- **Purpose:** the large gear that drives the rotor mast of an unmanned helicopter; every gram counts.
- **Datum:** the hub's flange face, z = 0, on the mast's axis.
- **Hub:** a 35.96 mm spigot above a 52 mm flange, with six M3 threads on a 22 mm radius. The flange reaches down to z = −5.5.
- **Pinion:** hardened steel, 10 teeth, module 1.25, 20°, profile shift +0.4, axis 63.75 mm away. Its teeth run from z = −7.5 to 14.5.
- **Ratio:** 9.2 to 1.
- **Room:** between z = −7.5 and 16.5, and within 63 mm of the axis.
- **Load:** 12.3 N m in full-load hover, 15 N m rated, 20 N m for seconds, at 1,350 rpm.
- **Conditions:** greased, up to 60 °C.
- **Quantity:** 30 a year.

Ten pinion teeth at 9.2 to 1 make 92 here, with a shift of −0.4 to suit the pinion. The tips are 116.5 mm across and stay inside the 63 mm radius.

In acetal the gear weighs about 120 g; the same shape in steel would weigh about 670 g. The price is tooth strength, so the face is 20 mm wide, most of the height available. At 15 N m the tooth force is 15 / 0.0575 = 261 N. I estimate 32 MPa at the root, against 33 MPa allowed at 60 °C. The 20 N m peak exceeds that and must stay brief.

Recesses 100 mm across and 6.5 mm deep leave a 7 mm web and 5.4 mm of rim under the teeth. The lower recess also takes the hub's flange. Six 16 mm windows save another 12 g. The blank is milled from plate, then hobbed on its 36 mm bore so that the teeth run true to the hub.

The part in build123d (millimetres):

```python
"""Main gear. Here z = 0 is its lower face; the hub's flange face, the brief's datum, lies at z = 6.5."""

import math
from build123d import *

UP = (0, 0, 1)
SIDES = (-1, 1)
BASE = (Align.CENTER, Align.CENTER, Align.MIN)
CUT = Mode.SUBTRACT
CLEAR = {2.2: 2.5, 2.5: 2.9, 3: 3.4, 4: 4.5}
LEAD_IN = 0.4
MODULE = 1.25
GEAR_TEETH = 92
SHIFT = 0.4
BACKLASH = 0.1
GEAR_W = 20
GEAR_WEB = 7
GEAR_RIM_D = 100
GEAR_WINDOW_D = 16
GEAR_WINDOW_R = 38
GEAR_SCREW_R = 22
GEAR_RECESS = (GEAR_W - GEAR_WEB) / 2
GEAR_HUB_D = 36


def facing(at, way, x=None):
    return Plane(tuple(at), x_dir=x, z_dir=tuple(way)).location


def polar(r, angle, z=0):
    return r * math.cos(math.radians(angle)), r * math.sin(math.radians(angle)), z


def boss(spots, way, d, length, mode=Mode.ADD):
    with Locations(*[facing(p, way) for p in spots]):
        Cylinder(d / 2, length, align=BASE, mode=mode)


def hole(spots, way, d, depth):
    boss(spots, way, d, depth, CUT)


def sink(spots, way, d, depth):
    with Locations(*[facing(p, way) for p in spots]):
        Cone(d / 2, d / 2 - depth, depth, align=BASE, mode=CUT)


def seat(at, way, d, depth):
    """The bore for the hub's spigot, with its lead-in."""
    hole([at], way, d, depth)
    sink([at], way, d + 2 * LEAD_IN, LEAD_IN)


GEAR_SCREWS = [polar(GEAR_SCREW_R, 30 + 60 * k)[:2] for k in range(6)]
GEAR_WINDOWS = [polar(GEAR_WINDOW_R, 60 * k)[:2] for k in range(6)]


def tip_d(teeth, shift, topping=0):
    return MODULE * (teeth + 2 + 2 * shift) - 2 * topping


def gear_outline(teeth, shift, topping=0):
    """Involute teeth of 20 degrees, the first on +X."""
    pressure, pitch = math.radians(20), MODULE * teeth / 2
    base, tip = pitch * math.cos(pressure), tip_d(teeth, shift, topping) / 2
    root, involute = pitch - (1.25 - shift) * MODULE, lambda a: math.tan(a) - a
    thick = MODULE * (math.pi / 2 + 2 * shift * math.tan(pressure)) - BACKLASH
    half = lambda r: math.degrees(thick / (2 * pitch) + involute(pressure) - involute(math.acos(min(base / r, 1))))
    start, edges = max(base, root), []
    for k in range(teeth):
        spot = lambda r, side, step=0: polar(r, 360 * (k + step) / teeth + side * half(r))
        for side in SIDES:
            edges.append(Edge.make_three_point_arc(*(spot(r, side) for r in (start, (start + tip) / 2, tip))))
            if start > root:
                edges.append(Edge.make_line(spot(root, side), spot(start, side)))
        edges += [Edge.make_line(spot(tip, -1), spot(tip, 1)), Edge.make_line(spot(root, 1), spot(root, -1, 1))]
    return Face(Wire(edges))


with BuildPart() as gear:
    extrude(gear_outline(GEAR_TEETH, -SHIFT), amount=GEAR_W, dir=UP)
    hole([(0, 0, 0), (0, 0, GEAR_W - GEAR_RECESS)], UP, GEAR_RIM_D, GEAR_RECESS)
    seat((0, 0, GEAR_RECESS), UP, GEAR_HUB_D, GEAR_WEB)
    hole([(x, y, 0) for x, y in GEAR_WINDOWS], UP, GEAR_WINDOW_D, GEAR_W)
    hole([(x, y, 0) for x, y in GEAR_SCREWS], UP, CLEAR[3], GEAR_W)

result = gear.part
```
